This housing of a miniature 8 bar air gripper, 2,000 a year, holds two 4.3 mm thick levers on 2.02 × 10 mm dowels 14 mm apart, each loaded to 96 N. From the midpoint between the dowels (x across, z up), two 7.92 mm pistons start back to back at z = 11.5 and move out 5.25 mm, their 6 × 1 mm O-rings starting at x = ±1.4 in grooves 1.2 mm wide; the levers' tails follow in the same plane, stopped open by faces through (±7.9, 7) leaning out 30° and shut by faces through (±3.7, −7.5) leaning out 7°, while a slender 4.2 mm spring, 11.8 to 15.8 mm long, lies across at z = −4.2. On top it takes an M5 hose fitting with 6 mm of thread and a bracket 2 to 10 mm thick under a 4 mm M10 × 1 nut, or else an M5 bolt front to back.

The dowels are 10 mm long, so I mill the block from 6061-T6 flat bar to that thickness. An 8 mm bore then has 1 mm walls, stressed to 0.8 × 4 / 1 = 3.2 MPa. It is reamed last and hard anodised, so the pistons run on a hard surface.

Slots of 4.5 mm give the levers 0.1 mm a side and leave 2.75 mm cheeks for the dowels. The web between the slots does three jobs. Its lip leaves the bore whole to x = 7.6, past the ring's outer edge near 7.2. The slot's edges are relieved for the entering O-ring, but only by about 0.15 mm, as much as the ring stands proud of the bore, so each ring goes in greased and through a thin sleeve. Its slope and foot are the two stops. A 4.4 mm hole through the foot keeps the spring from buckling.

The 16 mm shank holds 10 mm of bracket and the nut. Down its middle run the M5 port and a 1.6 mm airway, which just clears both seal grooves. The 5.5 mm bolt hole crosses the web between bore and spring.

The part in CadQuery (millimetres):

```python
"""Body. Cylinder block with its shank. Origin: the middle of the top face."""

from math import radians, tan
import cadquery as cq

BODY_W, BODY_T, BODY_H = 21.5, 10, 25
BODY_CORNER_R, BODY_EDGE, TOP_CORNER = 5, 0.3, 0.4
NECK_LAND_W = 7  # the top chamfers stop short of the shank
SHANK_D = 10
SHANK_L = 16
SHANK_CHAMFER = 0.8
PORT_D = 5
PORT_DEPTH = 7
PORT_MOUTH_D, PORT_DRILL_D, PORT_DRILL_DEPTH, DRILL_POINT = 5.4, 4.2, 9.5, 140
AIRWAY_D = 1.6  # opens between the two seal grooves
BORE_D, BORE_DEPTH = 8, 6  # reamed H7 right through, then hard anodised
BORE_MOUTH_D, BORE_MOUTH_ANGLE = 8.4, 60  # lead-in for the seals
THROAT_D, THROAT_DROP, THROAT_L = 7, 0.8, 2.6  # relief and ramp that ease an entering seal past the slot's edges
CROSS_HOLE_D, CROSS_HOLE_DEPTH = 5.5, 14  # clears an M5 mounting bolt (ISO 273)
PIVOT_X, PIVOT_DEPTH = 7, 17.5
PIN_SEAT_D, PIN_MOUTH_D = 2, 2.3  # reamed H7
SLOT_W = 4.5
LIP_X, LIP_DEPTH, LIP_LEAN, LIP_R = 7.9, 10.5, 12, 1  # the web's lip carries the bore past the seal's travel
WEB_LEAN, WEB_WAIST_R = 30, 17  # web between the slots: its slope stops a jaw open, its foot shut
GUIDE_D = 4.4  # hole through the web's foot that keeps the spring straight and captive
GUIDE_LEAD, GUIDE_LEAD_D = 0.3, 4  # lead-ins above and below its mouths; the cheeks lead at the sides
SWING = 27  # turn of each jaw, as the levers are called here, from open to shut
ARM_DROP = 8.2
HEEL_X = 0.5
HEEL_LEAN = 20
SPRING_DROP = 4.2
GUIDE_DEPTH = PIVOT_DEPTH + SPRING_DROP
FOOT_LEAN = SWING - HEEL_LEAN


def slope(degrees):
    return tan(radians(degrees))


def crossing(a, lean_a, b, lean_b):
    """Where two lines meet; each runs through a point and leans outward from upright by its angle."""
    rise = (b[0] - a[0] + (a[1] - b[1]) * slope(lean_b)) / (slope(lean_a) - slope(lean_b))
    return a[0] + rise * slope(lean_a), a[1] + rise


def body_corners():
    x = BODY_W / 2
    left = [(TOP_CORNER - x, 0), (-x, -TOP_CORNER), (-x, -BODY_H)]
    return left + [(-x, z) for x, z in reversed(left)]


def web_foot(depth):
    """The point at a depth on the side of the web's foot, which lies along the shut jaw's heel."""
    jaw = cq.Location((PIVOT_X, -PIVOT_DEPTH, 0)) * cq.Location((0, 0, 0), (0, 0, 1), -SWING)
    heel_x, heel_z, _ = (jaw * cq.Location((HEEL_X, -ARM_DROP, 0))).toTuple()[0]
    return heel_x - (depth + heel_z) * slope(FOOT_LEAN), -depth


def web_corners(up_to, down_to):
    """The web between the two jaw slots, from one depth to another: lip, slope, waist and foot."""
    lip, foot = (LIP_X, -LIP_DEPTH), web_foot(down_to)
    waist = crossing(lip, WEB_LEAN, foot, FOOT_LEAN)
    right = [(LIP_X + (LIP_DEPTH - up_to) * slope(LIP_LEAN), -up_to), lip, waist, foot]
    return right + [(-x, z) for x, z in reversed(right)]


def guide_leads():
    """The centres (x, z) of the two countersinks at the spring guide's right mouth."""
    edge = GUIDE_D / 2 + GUIDE_LEAD
    return [(web_foot(GUIDE_DEPTH - way * edge)[0], way * (edge - GUIDE_LEAD_D / 2) - GUIDE_DEPTH) for way in (1, -1)]


web = cq.Workplane("XZ").polyline(web_corners(BORE_DEPTH, BODY_H + BORE_DEPTH)).close().extrude(BODY_T / 2, both=True)
web = web.edges("|Y").edges(">>Z[1]").fillet(WEB_WAIST_R)
web = web.edges("|Y").edges(">>Z[-2]").fillet(LIP_R)
slots = (
    cq.Workplane("XY", origin=(0, 0, -BORE_DEPTH - BODY_H))
    .box(2 * BODY_W, SLOT_W, BODY_H, centered=(True, True, False))
    .cut(web)
)

ramp_end = -THROAT_L - THROAT_DROP / slope(BORE_MOUTH_ANGLE / 2)
throat = (
    cq.Workplane("XZ", origin=(BODY_W / 2, 0, -BORE_DEPTH - THROAT_DROP))
    .polyline([
        (0, 0), (0, THROAT_D / 2), (-THROAT_L, THROAT_D / 2),
        (ramp_end, THROAT_D / 2 - THROAT_DROP), (ramp_end, 0),
    ])
    .close()
    .revolve(360, (0, 0, 0), (1, 0, 0))
)

body = (
    cq.Workplane("XZ")
    .polyline(body_corners())
    .close()
    .extrude(BODY_T / 2, both=True)
    .edges("|Y and <Z")
    .fillet(BODY_CORNER_R)
    .faces("<Y or >Y")
    .edges()
    .chamfer(BODY_EDGE)
)
neck_land = cq.Workplane("XY", origin=(0, 0, -BODY_EDGE)).box(
    NECK_LAND_W, BODY_T, BODY_EDGE, centered=(True, True, False)
)
body = body.union(neck_land)

# Shank
shank = cq.Workplane("XY").circle(SHANK_D / 2).extrude(SHANK_L).faces(">Z").edges().chamfer(SHANK_CHAMFER)
body = body.union(shank)

# Cylinder bore, relieved at each slot's throat
for side in (1, -1):
    end = cq.Plane((side * BODY_W / 2, 0, -BORE_DEPTH), (0, 1, 0), (side, 0, 0))
    body = body.copyWorkplane(cq.Workplane(end)).cskHole(BORE_D, BORE_MOUTH_D, BORE_MOUTH_ANGLE)
body = body.cut(throat).cut(throat.mirror("YZ"))

# Air port and airway
body = (
    body.copyWorkplane(cq.Workplane("XY", origin=(0, 0, SHANK_L)))
    .pushPoints([(0, 0)])
    .cskHole(PORT_D, PORT_MOUTH_D, 90, PORT_DEPTH)
    .pushPoints([(0, 0)])
    .hole(PORT_DRILL_D, PORT_DRILL_DEPTH)
    .copyWorkplane(cq.Workplane("XY", origin=(0, 0, SHANK_L - PORT_DRILL_DEPTH)))
    .pushPoints([(0, 0)])
    .cskHole(AIRWAY_D, PORT_DRILL_D, DRILL_POINT, SHANK_L - PORT_DRILL_DEPTH + BORE_DEPTH)
)

# Cross hole and pin seats
for side in (1, -1):
    cross = cq.Plane((0, side * BODY_T / 2, -CROSS_HOLE_DEPTH), (1, 0, 0), (0, side, 0))
    pivots = cq.Plane((0, side * BODY_T / 2, -PIVOT_DEPTH), (1, 0, 0), (0, side, 0))
    body = (
        body.copyWorkplane(cq.Workplane(cross))
        .pushPoints([(0, 0)])
        .cskHole(CROSS_HOLE_D, CROSS_HOLE_D + 2 * BODY_EDGE, 90)
        .copyWorkplane(cq.Workplane(pivots))
        .pushPoints([(PIVOT_X, 0), (-PIVOT_X, 0)])
        .cskHole(PIN_SEAT_D, PIN_MOUTH_D, 90)
    )

# Jaw slots
body = body.cut(slots)

# Spring guide
guide = cq.Workplane("YZ", origin=(0, 0, -GUIDE_DEPTH)).circle(GUIDE_D / 2).extrude(BODY_W / 2, both=True)
body = body.cut(guide)
for x, z in guide_leads():
    lead_in = (
        cq.Workplane("XZ", origin=(x, 0, z))
        .polyline([
            (-GUIDE_LEAD_D / 2, 0), (0, GUIDE_LEAD_D / 2),
            (GUIDE_LEAD_D, GUIDE_LEAD_D / 2), (GUIDE_LEAD_D, 0),
        ])
        .close()
        .revolve(360, (0, 0, 0), (1, 0, 0))
    )
    body = body.cut(lead_in).cut(lead_in.mirror("YZ"))

result = body
```
